- Keeps a thin ball bearing, 65 × 85 × 10 mm, in its housing.
- The bearing's outer ring ends flush with the housing's face. Its inner ring and everything inside 72 mm diameter turn.
- In one place a drum of 78 mm diameter turns 3 mm above the face.
- Two M4 threads in the housing lie 54 mm either side of the bearing's axis.
- A hanging boom and the operator's pull can press the bearing out with 300 N.
- Clean indoor air. 200 a year.

A flat plate is enough here. It must touch the outer ring only, so its hole is 80 mm: that covers 2.5 mm of the outer ring and stays clear of the inner one. The 78 mm drum clears the hole too, and the plate's 2 mm thickness leaves 1 mm below it.

The outline is a 90 mm circle drawn out into two lugs, with 4.5 mm holes for the screws. The ring is only 5 mm wide halfway between the lugs. This is acceptable because the bearing is much stiffer than the plate, so the load enters near the screws. Each side takes 150 N at 8 mm from the screw head, across about 25 mm of width: 1,200 / 16.7 = 72 MPa, well within 5052-H32.

It is laser-cut from sheet and needs no further work.

CAD program (OpenSCAD, mm):

```openscad
// Bearing retainer.

$fn = 192;

RING_SEAT = 85;
RETAINER_X = 54;
CLEAR = 4.5; // M4
thickness = 2;
eps = 0.01;

module outline() {
    hull() {
        circle(r = 45);
        for (x = [-RETAINER_X, RETAINER_X])
            translate([x, 0]) circle(r = 6);
    }
}

module bore(d) {
    translate([0, 0, -eps])
        cylinder(d = d, h = thickness + 2 * eps);
}

difference() {
    linear_extrude(height = thickness) outline();
    bore(RING_SEAT - 5);
    for (x = [-RETAINER_X, RETAINER_X])
        translate([x, 0, 0]) bore(CLEAR);
}
```
